Two of these pins set the angle of a robot's foot on its base plate: 800 a year.

Heights are from the plate's top face.

- Plate: 12 mm thick, 8 mm reamed holes right through, on a 170 mm circle.
- On it lies an insulating sheet, 4 mm thick, with 9 mm holes.
- The foot stands on the sheet. Its 8 mm reamed holes are blind, 8 mm deep from the sole.
- The plate may carry welding voltage and the foot is earthed, so no current may pass between them here.
- Four bolts hold the foot by friction. The pins only locate it, within 0.1° of turn.
- A pin must neither drop through the plate nor slide up into the foot.
- The foot is lowered from above by crane.

A steel pin would bridge the insulation. Since the bolts carry the load, a pin of phenolic laminate is strong enough to locate the foot, and it can be turned from rod.

Both ends are 7.92 mm, a slip fit in the 8 mm holes. With 0.08 mm of play in plate and foot, the foot can turn by 0.08 / 85 rad, about 0.05°.

A collar of 8.6 mm sits in the sheet's 9 mm hole. It is too large for either reamed hole, so the pin can go neither down nor up. At 3.5 mm it is 0.5 mm shorter than the sheet is thick, and so never carries the foot.

The pin reaches 9 mm into the plate, which leaves 3 mm to the underside, and 7 mm into the foot, which leaves 1 mm above it. Chamfers of 0.5 mm help the foot on.

CAD program (build123d, mm):

```python
"""Foot dowel."""

from math import dist
from build123d import *

SPIGOT_PLAY = 0.08
LEAD_IN = 0.5
INSULATOR_T = 4


def chamfered(points):
    """(diameter, z) corners; a third number is the chamfer of that corner."""
    out = []
    for before, p, after in zip([points[-1], *points], points, [*points[1:], points[0]]):
        for q in (before, after) if len(p) > 2 else ():
            f = p[2] / dist((p[0] / 2, p[1]), (q[0] / 2, q[1]))
            out.append((p[0] + (q[0] - p[0]) * f, p[1] + (q[1] - p[1]) * f))
        if len(p) == 2:
            out.append(p)
    return out


def section(points, at=Location()):
    """The half section of a round piece, from (diameter, z) corners."""
    return at * Face(Wire.make_polygon([(d / 2, 0, z) for d, z in chamfered(points)]))


def foot_dowel_profile():
    """Its collar is captive in the insulating disc"""
    d = 8 - SPIGOT_PLAY
    return [(0, -9), (d, -9, LEAD_IN), (d, 0), (8.6, 0), (8.6, INSULATOR_T - 0.5), (d, INSULATOR_T - 0.5), (d, INSULATOR_T + 7, LEAD_IN), (0, INSULATOR_T + 7)]


with BuildPart() as pin:
    revolve(section(foot_dowel_profile()), Axis.Z)

result = pin.part
```
